- Second wheel of a servo's gear train. It must turn around a fixed tower that stands in its way.
- Datum: the gear room's floor, on the wheel's own axis.
- Driving pinion: 11 teeth, module 0.3, 20°, shift +0.4, axis 9.03 mm away. Reduction 49:11, backlash 0.04 mm. The teeth have the space between heights 1.35 and 3.55.
- Tower: 7.4 mm across, its axis 0.3 mm off this one, up to 4.5; then a 3.8 mm boss up to 6.4.
- Above the boss the wheel carries a steel pinion, whose end teeth are turned down to 3.54 mm and pressed in from above.
- Neighbours: a 6.7 mm pinion, 9.03 mm away, from 3.55 up; a large wheel above 8.65.
- Stall: 11 N at the teeth, 0.074 N m through the wheel. Greased.
- Make 50,000 a year.

The teeth belong low down and the pinion high up, with a tower between, so the wheel becomes a hat.

Its brim has 49 teeth, shifted −0.4, 15.06 mm over the tips and 1.2 thick. At 11 N the root sees about 110 MPa, which brass C360 carries with ease.

The tower reaches 4.0 mm from this axis, and the neighbouring pinion leaves 5.7. The hat's wall runs from 4.3 to 4.8 mm radius, clear of both. Half a millimetre of brass is plenty: 0.074 N m gives about 1 MPa of shear in it.

The hat is 5.9 mm high with a 1.2 mm crown, reamed to 3.5 mm. The pinion's turned-down teeth are 0.04 mm larger and bite there, so no key is needed.

It is turned from bar, reamed, hollowed from the brim's side and then hobbed. All surfaces are round about one axis, so a lathe makes everything but the teeth.

CAD program (CadQuery, mm):

```python
"""Second wheel. Hat-shaped: it covers the tower. Here z = 0 is the brim's underside, 1.85 above the gear room's floor."""

from math import acos, cos, pi, radians, sin, tan
import cadquery as cq


class Gear:
    def __init__(self, module, teeth, shift, pressure=20, backlash=0):
        self.module = module
        self.teeth = teeth
        self.shift = shift
        self.pressure = pressure
        self.backlash = backlash


SHIFT, BACKLASH = 0.4, 0.04  # the backlash comes off the wheels, which leaves the pinions their tips
SECOND_WHEEL = Gear(0.3, 49, -SHIFT, backlash=BACKLASH)


def tip_d(gear):
    return gear.module * (gear.teeth + 2 + 2 * gear.shift)


def root_d(gear):
    return gear.module * (gear.teeth - 2.5 + 2 * gear.shift)


BREAK = 0.15  # chamfer on small turned pieces
LEAD_IN = 0.3
SECOND_FACE = 1.2
SMALL_SEAT_D = 3.5
HAT_D, HAT_BORE, HAT_HEIGHT, HAT_CROWN = 9.6, 8.6, 5.9, 1.2


def polar(r, angle):
    return r * cos(angle), r * sin(angle)


def half_tooth(gear, r):
    """Half the angle that an involute tooth takes up at radius r."""
    pressure, pitch_r = radians(gear.pressure), gear.module * gear.teeth / 2
    thick = gear.module * (pi / 2 + 2 * gear.shift * tan(pressure)) - gear.backlash
    roll = acos(min(1, pitch_r * cos(pressure) / r))
    return thick / (2 * pitch_r) + tan(pressure) - pressure - tan(roll) + roll


def gear_outline(gear):
    """Involute teeth, the first of them on +x."""
    tip, root, step = tip_d(gear) / 2, root_d(gear) / 2, 2 * pi / gear.teeth
    foot = gear.module * gear.teeth / 2 * cos(radians(gear.pressure))
    radii = [foot + (tip - foot) * k / 3 for k in range(4)]
    start = half_tooth(gear, foot)
    outline = cq.Workplane("XY").moveTo(*polar(root, -start))
    for tooth in range(gear.teeth):
        middle = tooth * step
        rising, falling = (
            [polar(r, middle + side * half_tooth(gear, r)) for r in radii] for side in (-1, 1)
        )
        outline = (
            outline.lineTo(*rising[0])
            .spline(rising[1:], includeCurrent=True)
            .threePointArc(polar(tip, middle), falling[-1])
            .spline(falling[-2::-1], includeCurrent=True)
            .lineTo(*polar(root, middle + start))
            .threePointArc(polar(root, middle + step / 2), polar(root, middle + step - start))
        )
    return outline.close()


hat = cq.Workplane("XY").circle(HAT_D / 2).extrude(HAT_HEIGHT).faces(">Z").edges().chamfer(LEAD_IN)
bore = cq.Workplane("XY").circle(HAT_BORE / 2).extrude(HAT_HEIGHT - HAT_CROWN)

result = (
    gear_outline(SECOND_WHEEL)
    .extrude(SECOND_FACE)
    .union(hat)
    .cut(bore)
    .faces(">Z")
    .workplane(origin=(0, 0, HAT_HEIGHT))
    .cskHole(SMALL_SEAT_D, SMALL_SEAT_D + 2 * BREAK, 90)
)
```
